A press fitter connects a small motor by pushing two receptacles on its rear tabs, and this part then covers them. It rests on the rear face of the motor's end cover, which is the datum: the end cover is 39.9 mm across and 12 mm long, with two M3 threads, 7 mm deep, on a 35 mm circle. Ahead of it the motor is 36 mm across, and the joint between the two should be covered as well. The receptacles and their wires lie within 14 mm of the axis and need 13 mm behind the datum. Their cable comes in along the axis with a grommet for a plain 11 mm hole. The space is 50 mm across, the air is full of paper dust, mass matters, and 1,000 are made a year.

Aluminium bar, turned, drilled and anodised, needs no special tool. The part weighs about 54 g; steel would make it 158 g.

The outside is 42 mm and the length 36 mm. A 40 mm bore, 16 mm deep, slides over the end cover and runs 4 mm on over the motor, so dust does not fall straight on the joint. Its inner shoulder rests on the cover's rear face.

Behind the shoulder a 29 mm room, 13 mm long, takes the receptacles. That leaves a wall 6.5 mm thick, wide enough for the two 3.4 mm screw holes: 1.3 mm of metal remains inside them and 1.8 mm outside. M3 x 25 screws pass 20 mm of cap and enter the cover by 5 mm.

The 11 mm cable hole is chamfered 0.7 mm on both edges to spare the cable.

The model, in CadQuery:

```python
"""Cap. z = 0 is its outer rear face and +z points to the motor; the datum, the end cover's rear face, is at z = COVER_Y."""

import cadquery as cq

EDGE = 0.3
M3_CLEAR = 3.4
CAP_D, CAP_L, CAP_CHAMFER = 42, 36, 0.7
ENTRY_D = 11                                    # for the press's cable, which brings its own grommet and relief
CAP_PCD = 35
CAP_END = 7
COVER_D = 40
ROOM_D = 29                                     # for the receptacles on the tabs
COVER_Y = 20


def rod(d, start, end):
    """A cylinder on the axis."""
    return cq.Workplane("XY", origin=(0, 0, start)).circle(d / 2).extrude(end - start)


screws = (
    cq.Workplane("XY")
    .polarArray(CAP_PCD / 2, 0, 360, 2)
    .circle(M3_CLEAR / 2)
    .extrude(COVER_Y)
)

result = (
    rod(CAP_D, 0, CAP_L)
    .cut(rod(COVER_D, COVER_Y, CAP_L))
    .cut(rod(ROOM_D, CAP_END, COVER_Y))
    .cut(rod(ENTRY_D, 0, CAP_END))
    .faces("<Z").edges(cq.selectors.RadiusNthSelector(-1)).chamfer(CAP_CHAMFER)
    .edges(cq.selectors.RadiusNthSelector(0)).chamfer(CAP_CHAMFER)  # both ends of the cable entry
    .faces(">Z").edges().chamfer(EDGE)
    .cut(screws)
)
```
